Below the floor plate of an inspection drone, the battery bay's left side is open to view and spray between the legs; a light panel should close that flank. Taking the plate's underside and centre as datum, the plate offers 3.4 mm holes 148 mm to the left, 84 mm ahead and 84 mm behind, for 2.9 mm tapping screws from above. The bay reaches 86 mm down, and a bracket 70 mm wide and 3 mm thick runs out under the plate at the centre and turns down 208 mm to the left, which the panel must not touch. Under the bracket, 159 mm to the left and 28.5 mm ahead and behind, its nuts and screw ends reach 4.8 mm below the plate. The panel carries only air loads and handling, outdoors, and 200 are made a year.

With only air loads, the panel can be a skin about 1.2 mm thick. At 200 a year, printing in PA12 spares a mould and lets lugs and gussets grow straight from the skin.

It starts 156 mm from the centre and flares outward by 18°. At its full depth of 86 mm, level with the bay's bottom, it is 184 mm out and still 24 mm inside the bracket. A notch 72 mm wide and 5.5 mm deep lets the bracket pass, and clears its screw ends by 0.7 mm. The top edge is a strip 6 mm wide and 2 mm thick that lies against the plate. Two lugs, 10 mm deep with 2.3 mm pilot holes, take the screws, and a 3 mm gusset under each carries the load into the skin. The lower corners are rounded to 12 mm, and a shallow panel line runs along the outside.

CAD program (CadQuery, mm):

```python
"""Left fairing, the dark panel beside the battery bay. x points to the left and y to the tail; the floor plate's underside is at z = 543.8."""

import math
import cadquery as cq

ARM_Z = 570
PLATE_T, PLATE_GAP = 1.2, 50
FLOOR_Z = ARM_Z - PLATE_GAP / 2
BELLY_Z = FLOOR_Z - PLATE_T
FAIRING_X, FAIRING_FLARE, FAIRING_SCREWS = 156, 18, [(148, -84), (148, 84)]
FAIRING_OUTLINE = [(-112, 0), (-104, -22), (-40, -80), (104, -86), (108, 0)]  # y, and height from the lower plate
SEAM_DROP, SEAM_Y, SEAM_W, SEAM_DEPTH = 25, (-90, 96), 2, 0.3  # the panel line along each fairing
MOUNT_T = 3
MOUNT_W = 70
PILOT = 2.3

flare = math.tan(math.radians(FAIRING_FLARE))

side = (
    cq.Workplane("YZ", origin=(FAIRING_X - 10, 0, BELLY_Z))
    .polyline(FAIRING_OUTLINE)
    .close()
    .extrude(60)
    .edges("|X and (not >Z)")
    .fillet(12)
)
bracket_notch = (  # the side bracket passes here
    cq.Workplane("YZ", origin=(FAIRING_X - 10, 0, BELLY_Z))
    .rect(MOUNT_W + 2, 2 * MOUNT_T + 5)
    .extrude(60)
)
seam = (
    cq.Workplane("XZ", origin=(FAIRING_X + SEAM_DROP * flare, SEAM_Y[1], BELLY_Z - SEAM_DROP))
    .transformed(rotate=(0, 0, FAIRING_FLARE))
    .rect(2 * SEAM_DEPTH, SEAM_W)
    .extrude(SEAM_Y[1] - SEAM_Y[0])
)

fairing = (
    cq.Workplane("XZ", origin=(0, 150, 0))
    .polyline([(FAIRING_X + drop * flare - inset, BELLY_Z - drop) for drop, inset in ((0, 0), (100, 0), (100, 1.3), (2, 1.3), (2, 6), (0, 6))])
    .close()
    .extrude(300)
    .intersect(side.cut(bracket_notch))
    .cut(seam)
)

for x, y in FAIRING_SCREWS:
    lug = cq.Workplane("XY").box(FAIRING_X - 0.5 - (x - 4), 8, 10, centered=False).translate((x - 4, y - 4, BELLY_Z - 10))
    drop = 36 if y < 0 else 76
    gusset = (  # a gusset under each lug
        cq.Workplane("XZ", origin=(0, y, 0))
        .polyline([(x - 4, BELLY_Z - 9), (FAIRING_X - 1, BELLY_Z - 1), (FAIRING_X + drop * flare - 0.6, BELLY_Z - drop)])
        .close()
        .extrude(1.5, both=True)
    )
    fairing = fairing.union(lug).union(gusset)

pilots = cq.Workplane("XY", origin=(0, 0, BELLY_Z)).pushPoints(FAIRING_SCREWS).circle(PILOT / 2).extrude(-10)

result = fairing.cut(pilots)
```
